We need the hub of a patrol robot's drive wheel. Measure from its inner face, which sits against the shoulder of the gearbox shaft.

The shaft is 16 mm in diameter and ends 24 mm out from the shoulder. It has a 5 x 5 x 20 key with round ends, whose top is 10 mm from the axis. A cap 40 across and 5 thick, with an M6 cap screw into the shaft's end, pulls the hub home. Nothing of these may stand out beyond the wheel.

A rubber tyre is cured directly on the hub: 176 inside, 200 outside, 50 wide from the datum outward.

The wheel carries up to 450 N and passes 40 N m at peak, 14 N m in normal running. It works indoors on hard floors. 120 a year.

The tyre needs a full 50 mm of support, but the shaft is only 24 long. So I turn a dished hub from 6061: a web 25 thick at the inner side and a rim 10 thick across the whole width. The web is 1 mm longer than the shaft, so the cap presses on the hub and not on the shaft's end. Cap and screw head take 11 of the dish's 25 mm depth.

At 40 N m the key pushes with 40 / 0.008 = 5,000 N. It bears over 15 mm of straight length and 2 mm of height, about 167 MPa, below the alloy's yield of roughly 276. The keyway is broached right through, 0.3 above the key.

Bore and tyre seat come from one chucking, so that the tyre runs true. Six 25 mm holes on a 100 circle lighten the web. They leave 25 mm between neighbours and stay clear of the cap.

The model, in OpenSCAD:

```openscad
// Wheel hub.

$fn = 96;
eps = 0.01;

function ring(d, count, start = 0) =
    [for (k = [0 : count - 1]) d / 2 * [cos(start + k * 360 / count), sin(start + k * 360 / count)]];

WHEEL_W = 50;
HUB_D = 176;
HUB_DISH_D = 156;
HUB_WEB = 25;
HUB_FILLET = 3;
HUB_HOLES = ring(100, 6);
HUB_HOLE_D = 25;
AXLE_D = 16;
AXLE_CHAMFER = 0.5;
KEY_W = 5;
KEY_TOP = 10.3;

module half() {
    polygon(concat(
        [
            [AXLE_D / 2 + AXLE_CHAMFER, 0],
            [HUB_D / 2, 0],
            [HUB_D / 2, WHEEL_W],
            [HUB_DISH_D / 2, WHEEL_W]
        ],
        [for (a = [0 : -5 : -90])
            [HUB_DISH_D / 2 - HUB_FILLET, HUB_WEB + HUB_FILLET] + HUB_FILLET * [cos(a), sin(a)]],
        [
            [AXLE_D / 2, HUB_WEB],
            [AXLE_D / 2, AXLE_CHAMFER]
        ]
    ));
}

module hub() {
    difference() {
        rotate_extrude($fn = 288) half();
        for (p = HUB_HOLES)
            translate([p.x, p.y, -eps]) cylinder(d = HUB_HOLE_D, h = HUB_WEB + 2 * eps);
        translate([0, -KEY_W / 2, -eps]) cube([KEY_TOP, KEY_W, HUB_WEB + 2 * eps]);
    }
}

hub();
```
